Design the thumb control that releases a wire clamp in an artificial forearm. Datum: the axis of its 3 mm steel pivot pin, which lies along the forearm, and the middle of the window it sits in.

The window is 21 mm wide along the pin. It reaches 15 mm above the pin and 18.8 mm below, with 6.5 mm corner radii. The clamp's jaw has a tail 6.5 mm from the middle toward the elbow, between 14.8 and 19.8 mm below the pin. Its near face lies 6.3 mm inboard of the pin. Pushing the control down must move that face about 3 mm further in, against some 55 N when the wire is tight.

The block that carries the jaw fills the pocket from 5.1 mm outboard of the pin inward, and up to 9.7 mm below it, with a 1.6 mm bevel on its upper front edge. A thin wall before it, 6.6 mm outboard, reaches up to 13.8 mm below the pin. From 3.7 mm off the middle toward the elbow both leave a gap, which ends 9.7 mm inboard. A rib on the block, under the middle of the pin, ends 5.3 mm below the axis, and the control must keep the block down by it.

A sprung ball of 2.5 mm diameter pushes with 4 to 9 N on the control's wrist-side face, 11.5 mm from the pin. It should hold both end positions against 25 N mm. A careless thumb may push with 100 N. Fifty a year.

Thumb force has to turn a corner here, from the forearm's skin to a jaw deep inside. One solid PETG sector does it. It is printed on its side, so that the lifting web bends along the layers and the detent's face comes out smooth.

The sector has 21 mm radius and is 20.5 mm wide. Grooves and a raised bar at 23.2 mm give the thumb a hold. The finger below meets the jaw 16.8 mm from the pin, so 40 N on the bar gives 40 × 23.2 ÷ 16.8 = 55 N at the jaw.

A throw of 26° carries the finger 7.4 mm inward, which covers the free gap and the jaw's 3 mm. The finger is 3.6 mm thick and 5 mm wide, and a web backs it for the 100 N push.

Two conical dimples, 26° apart, catch the ball at the ends of the throw. The bore is 3.1 mm. The hub round it has 5 mm radius, and so keeps the block's rib down with 0.3 mm of play. Pushed down, the sector clears the thin wall by 0.4 mm.

CAD program (FreeCAD, mm):

```python
"""Grip lock."""

import math
import FreeCAD as App
import Part
from FreeCAD import Vector

SEAT = 0.1  # play at an end stop
WINDOW_X = -71.5
WINDOW_W = 21
WINDOW_R = 6.5
WIRE_D = 1.5
WIRE_Z = -11
WINDOW_SILL, WINDOW_TOP = WIRE_Z - WIRE_D / 2 - SEAT, 22
CAM_Y = -12.5
CAM_Z = 7
CAM_R = 21
CAM_HUB_R = 5
CAM_BORE = 3.1
CAM_FACE, CAM_THROW, CAM_GROOVES, CAM_RIDGE, CAM_BAR = (-37, 45), 26, (15, 21, 27, 33), 0.8, 2.2
CAM_PLAY = 0.4  # on the detent's side; the ball keeps the sector against the other wall
TRIP_X, TRIP_W, TRIP_T, TRIP_R, TRIP_ANGLE, TRIP_HEEL = -65, 5, 3.6, 16.8, 270, 14  # the web by which the sector lifts the jaw: 15 MPa under a thumb's 100 N
DETENT_R = 11.5
DETENT_ANGLE = 189
DIMPLE_D = 2

ORIGIN = Vector(0, 0, 0)
X_AXIS = Vector(1, 0, 0)


def sin(angle):
    return math.sin(math.radians(angle))


def cos(angle):
    return math.cos(math.radians(angle))


def polar(radius, angle):
    """A point in the YZ plane, with the angle measured from +Y towards +Z."""
    return Vector(0, radius * cos(angle), radius * sin(angle))


def prism(edges, start, end):
    """A closed outline in the YZ plane, drawn out between two places along X."""
    face = Part.Face(Part.Wire(edges))
    face.translate(X_AXIS * start)
    return face.extrude(X_AXIS * (end - start))


CAM = Vector(WINDOW_X, CAM_Y, CAM_Z)


def window(play=0):
    """The grip lock's pocket, measured from the elbow's axis. CAM is the pin's place from there, and the sector itself is drawn about the pin."""
    pocket = Part.makeBox(
        WINDOW_W - 2 * play, 70, WINDOW_TOP - WINDOW_SILL - 2 * play,
        Vector(WINDOW_X - WINDOW_W / 2 + play, -50, WINDOW_SILL + play))
    return pocket.makeFillet(WINDOW_R + play, [e for e in pocket.Edges if e.BoundBox.YLength > 60])


def make_grip_lock():
    """A ridged thumb sector.  Pushed down, it rolls the jaw off the wire: with about 40 N if the lock holds 100."""
    top, bottom = 180 - CAM_FACE[1], 180 - CAM_FACE[0]
    middle, side_face = (top + bottom) / 2, CAM_PLAY - WINDOW_W / 2
    width = WINDOW_W - CAM_PLAY - SEAT

    # the sector and its hub
    lock = prism([
        Part.Arc(polar(CAM_R, top), polar(CAM_R, middle), polar(CAM_R, bottom)).toShape(),
        Part.LineSegment(polar(CAM_R, bottom), polar(CAM_HUB_R, bottom)).toShape(),
        Part.Arc(polar(CAM_HUB_R, bottom), polar(CAM_HUB_R, middle + 180), polar(CAM_HUB_R, top)).toShape(),
        Part.LineSegment(polar(CAM_HUB_R, top), polar(CAM_R, top)).toShape(),
    ], side_face, side_face + width)
    corners = [e for e in lock.Edges
               if e.BoundBox.XLength > width / 2
               and math.hypot(e.CenterOfMass.y, e.CenterOfMass.z) > CAM_R - 1]
    lock = lock.makeFillet(0.6, corners)
    groove = Part.makeCylinder(CAM_RIDGE, width, Vector(side_face, 0, CAM_R), X_AXIS)
    for side in (-1, 1):
        for step in CAM_GROOVES:
            lock = lock.cut(groove.rotated(ORIGIN, X_AXIS, middle + side * step - 90))

    sections = []
    for height, across, length in ((CAM_R - 1.5, WINDOW_W - 3, 10), (CAM_R + CAM_BAR, 5, 2)):  # the thumb bar
        center = polar(height, middle)
        dx, dy = X_AXIS * (across / 2), polar(length / 2, middle + 90)
        sections.append(Part.makePolygon([
            center - dx - dy, center + dx - dy, center + dx + dy, center - dx + dy, center - dx - dy]))
    bar = Part.makeLoft(sections, True)

    # the lifting finger and its web
    tip = polar(TRIP_R, TRIP_ANGLE)
    heel = polar(TRIP_HEEL, bottom - 5)
    tip_start = tip + polar(TRIP_T / 2, TRIP_ANGLE - 60)
    tip_end = tip + polar(TRIP_T / 2, TRIP_ANGLE + 90)
    root = polar(TRIP_T / 2, TRIP_ANGLE + 90)
    trip_x = TRIP_X - WINDOW_X
    finger = prism([
        Part.LineSegment(ORIGIN, heel).toShape(),
        Part.LineSegment(heel, tip_start).toShape(),
        Part.Arc(tip_start, tip + polar(TRIP_T / 2, TRIP_ANGLE + 15), tip_end).toShape(),
        Part.LineSegment(tip_end, root).toShape(),
        Part.LineSegment(root, ORIGIN).toShape(),
    ], trip_x - TRIP_W / 2, trip_x + TRIP_W / 2)
    lock = lock.fuse(bar).removeSplitter()
    lock = lock.fuse(finger).removeSplitter()

    pocket = window(0.05).translated(-CAM)
    for throw in (0, CAM_THROW):  # its corners clear the pocket's at both ends of the throw, and there the detent's ball drops into a dimple
        lock = lock.common(pocket.rotated(ORIGIN, X_AXIS, -throw))
        place = X_AXIS * side_face + polar(DETENT_R, DETENT_ANGLE - throw)
        lock = lock.cut(Part.makeCone(DIMPLE_D / 2, 0.2, DIMPLE_D / 2 - 0.2, place, X_AXIS))
    lock = lock.cut(Part.makeCylinder(CAM_BORE / 2, 2 * WINDOW_W, Vector(-WINDOW_W, 0, 0), X_AXIS))
    return lock.removeSplitter()


result = make_grip_lock()
Part.show(result)
```
